Shaft of a servo motor, 4,500 rpm at most, 10,000 a year. Positions are from the mounting face, plus towards the load.

- Output: 14 h6, tip at +30 mm; keyway 5 x 3 mm, 16 mm long, centred at +20 mm.
- Lip seal for a 15 mm shaft: +2.5 to +7.5 mm.
- Front bearing, bore 15 mm: -11.5 to -2.5 mm, held both ways.
- Rotor pack, bore 16 mm: -38.5 to -15.5 mm, driven by a 5 x 5 x 18 mm key centred at -27 mm.
- Rear bearing, bore 12 mm: -50 to -42 mm.
- Encoder hub, bore 8 mm: -71.5 to -61 mm, with a 0.5 mm shim between it and its stop; set screw at -68.5 mm, clocked to the rotor key.
- Loads: 1.96 N m peak, 196 N sideways at +20 mm, 68 N thrust either way, 50 N steady preload outwards.

Everything round this shaft slides on from one end or the other, so the diameters fall both ways from a 19 mm collar between rotor and front bearing. The collar stops both. A circlip in a 14.3 mm groove holds the bearing's other side.

It is C45, turned from both ends, with seats ground between centres. Plain ends would give the grinder's centres nothing to hold, so each end has a 60° centre hole, drilled 2 mm, 4.25 mm wide at the mouth and 5 mm deep. At the tail this leaves at least 1.9 mm of steel under the set screw. The worst bending is at the front bearing's middle, 27 mm from the side load: 5,290 N mm, or 16 MPa.

The seal runs on 14.8 mm, not 15, so the bearing passes over the hardened track without scratching it. A 13.5 mm neck with 0.5 mm corners separates track and output.

The rotor seat is 15.98 mm, which leaves room for retaining compound. At the tail, a 7.5 mm relief lets the shim lie flat on the shoulder. Both keyways and the 0.5 mm deep flat for the set screw face the same way, which clocks encoder to magnets.

The model, in CadQuery:

```python
"""Shaft. Z points towards the load, and the mounting face is at z = 75. The seal's track is induction hardened."""

import cadquery as cq

REAR_Z = 19.5
REAR_L = 18
FRONT_L = 16.5
SHEET = 0.5
END_SHEETS = 3
CORE_SHEETS = 36  # in the stator; the rotor's cores are as long as their stack
CORE_L = CORE_SHEETS * SHEET
STACK_Z = REAR_Z + REAR_L
CORE_Z = STACK_Z + END_SHEETS * SHEET
MIDDLE_Z = CORE_Z + CORE_L / 2
FRONT_Z = CORE_Z + CORE_L + END_SHEETS * SHEET
FACE_Z = FRONT_Z + FRONT_L
LEAD_IN = 0.4
GLUED_SLIP = 0.02
H5 = 0.005
K5 = 0.006
PILOT_H = 3
BOSS_H = 4.5
OUTPUT_D, OUTPUT_L = 14, 30
NECK_D, NECK_L, NECK_R = 13.5, 2, 0.5
CAP_H = PILOT_H + BOSS_H
TIP_Z = FACE_Z + OUTPUT_L
FRONT_BEARING = (15, 20.4, 32, 9)  # 6002: bore, inner ring, outside, width
REAR_BEARING = (12, 17.1, 28, 8)  # 6001
FRONT_BEARING_Z = 63.5
REAR_BEARING_Z = 25
SEAL_TRACK_D = FRONT_BEARING[0] - 0.2  # as lip seals allow, so that the bearing passes over it untouched
CLIP_D = 14.3
CLIP_GROOVE = 1.1
CLIP_Z = FRONT_BEARING_Z + FRONT_BEARING[3]
YOKE_BORE = 16
BALANCE_T = 2.5
KEY_W = 5
KEY_L = CORE_L
KEY_SEAT = 3
OUTPUT_KEY_L, OUTPUT_KEY_Z = 16, TIP_Z - 10  # DIN 6885 keyway 5 x 3 for the coupling, on the same side as the rotor's
TAIL_D, TAIL_Z, TAIL_FLAT, TAIL_FLAT_L, TAIL_RELIEF_D = 8, 4, 0.5, 7, 7.5
CENTRE_D, CENTRE_MOUTH_D, CENTRE_L = 2, 4.25, 5  # 60° centre holes, for grinding the seats
HUB_Z = 3.5
HUB_L = 10.5
GAP_SHIM_T = 0.5
TAIL_END = HUB_Z + HUB_L + GAP_SHIM_T
SHAFT_STEPS = [
    (TAIL_D - H5, TAIL_END),
    (11, REAR_BEARING_Z),
    (REAR_BEARING[0] + K5, REAR_BEARING_Z + REAR_BEARING[3]),
    (14.5, CORE_Z - BALANCE_T - LEAD_IN),
    (YOKE_BORE - GLUED_SLIP, CORE_Z + CORE_L + BALANCE_T),
    (19, FRONT_BEARING_Z),
    (FRONT_BEARING[0] + K5, FACE_Z),
    (SEAL_TRACK_D, FACE_Z + CAP_H + LEAD_IN),
    (OUTPUT_D, TIP_Z),
]
SHAFT_SPANS = [(d, start, end) for (d, end), start in zip(SHAFT_STEPS, [TAIL_Z, *(end for _, end in SHAFT_STEPS)])]
NECK_Z = SHAFT_STEPS[-2][1]
GROOVES = [(TAIL_RELIEF_D, TAIL_END - CLIP_GROOVE), (CLIP_D, CLIP_Z)]
KEYWAYS = [(YOKE_BORE, MIDDLE_Z, KEY_L), (OUTPUT_D, OUTPUT_KEY_Z, OUTPUT_KEY_L)]


def shaft_profile(spans):
    """The steps as (radius, height), with a lead-in on each edge that a part goes on over."""
    radii, points = [0, *(d / 2 for d, _, _ in spans), 0], []
    for (_, start, end), below, r, above in zip(spans, radii, radii[1:], radii[2:]):
        points += [(max(below, r - LEAD_IN), start), (r, start + LEAD_IN)] if below < r else [(r, start)]
        points += [(r, end - LEAD_IN), (max(above, r - LEAD_IN), end)] if above < r else [(r, end)]
    return list(dict.fromkeys((round(r, 4), round(z, 4)) for r, z in points))


shaft = (
    cq.Workplane("XZ")
    .polyline([(0, TAIL_Z), *shaft_profile(SHAFT_SPANS), (0, TIP_Z)])
    .close()
    .revolve(360, (0, 0, 0), (0, 1, 0))
)

for d, z in GROOVES:
    shaft = shaft.cut(cq.Workplane("XY", origin=(0, 0, z)).circle(OUTPUT_D).circle(d / 2).extrude(CLIP_GROOVE))

neck = (
    cq.Workplane("XZ")
    .moveTo(OUTPUT_D, NECK_Z)
    .lineTo(NECK_D / 2 + NECK_R, NECK_Z)
    .tangentArcPoint((NECK_D / 2, NECK_Z + NECK_R), relative=False)
    .lineTo(NECK_D / 2, NECK_Z + NECK_L - NECK_R)
    .tangentArcPoint((NECK_D / 2 + NECK_R, NECK_Z + NECK_L), relative=False)
    .lineTo(OUTPUT_D, NECK_Z + NECK_L)
    .close()
    .revolve(360, (0, 0, 0), (0, 1, 0))
)
shaft = shaft.cut(neck)

for d, z, length in KEYWAYS:
    shaft = shaft.cut(
        cq.Workplane("YZ", origin=(d / 2 - KEY_SEAT, 0, z)).slot2D(length, KEY_W, 90).extrude(KEY_W)
    )

shaft = shaft.cut(
    cq.Workplane("XY", origin=(TAIL_D / 2 - TAIL_FLAT, 0, TAIL_Z))
    .box(TAIL_D, TAIL_D, TAIL_FLAT_L, centered=(False, True, False))
)

for end in (">Z", "<Z"):
    shaft = (
        shaft.faces(end)
        .workplane(origin=(0, 0, 0))
        .cskHole(CENTRE_D, CENTRE_MOUTH_D, 60, depth=CENTRE_L)
    )

result = shaft
```
